A pump's latch bolt swings on a steel swivel, and this piece holds that swivel off a 2.5 mm mounting plate. The swivel's shoulder is 8 mm across and must rest 9.5 mm from the plate's face; below it hangs a journal 3.96 mm across and 5 mm long, with a groove 2 mm wide and 2.8 mm across at its floor, centred 2.5 mm under the shoulder, in which a bought 1.5 x 5 mm spring pin has to keep it while it turns freely. An M3 screw from behind the plate reaches 3.5 mm in, the bolt pulls sideways with up to 22 N and may be pushed with 50 N, parallel to the post, 32.7 mm from its axis, and 1,000 a year are wanted, proof against ethanol.

Even the 50 N push, 1,635 N mm, puts only about 35 MPa on an 8 mm post bored to 4 mm. Plain 303 bar will do, turned to the swivel's own diameter.

The bore is 5.7 mm deep, so the journal's end stays 0.7 mm off the bottom and the shoulder carries. Below it 3.8 mm of M3 thread is left for the screw.

The spring pin crosses the post 7 mm up, level with the groove, and 2.35 mm off the axis. Its inner side is then 1.6 mm from the axis: 0.2 mm clear of the groove's floor, yet 0.38 mm inside the journal's edge. The swivel can turn but can't come out, and nothing needs setting.

That hole breaks into the bore's side. I drill it before boring, so that the small drill cuts in solid metal. Where it enters, the post's round side slopes 36° and would make it skid, so a 1.5 mm end mill first cuts it a flat seat.

The part in build123d (millimetres):

```python
"""Post."""

from build123d import *

M3 = 3
BREAK = 0.3
POST_D = 8
POST_L = 9.5
JOURNAL_D = 4
JOURNAL_L = 5
POST_BORE_L = 5.7
KEEPER_D = 1.5
KEEPER_R = 2.35
KEEPER_ANGLE = 225
KEEPER = Rot(0, 0, KEEPER_ANGLE) * Pos(KEEPER_R, 0, POST_L - JOURNAL_L / 2) * Rot(90, 0, 0)
UP = (Align.CENTER, Align.CENTER, Align.MIN)

with BuildPart() as p:
    Cylinder(POST_D / 2, POST_L, align=UP)
    Hole(M3 / 2)
    with Locations((0, 0, POST_L)):
        CounterSinkHole(JOURNAL_D / 2, JOURNAL_D / 2 + BREAK, POST_BORE_L, 90)
    with Locations(KEEPER):
        Hole(KEEPER_D / 2)

result = p.part
```
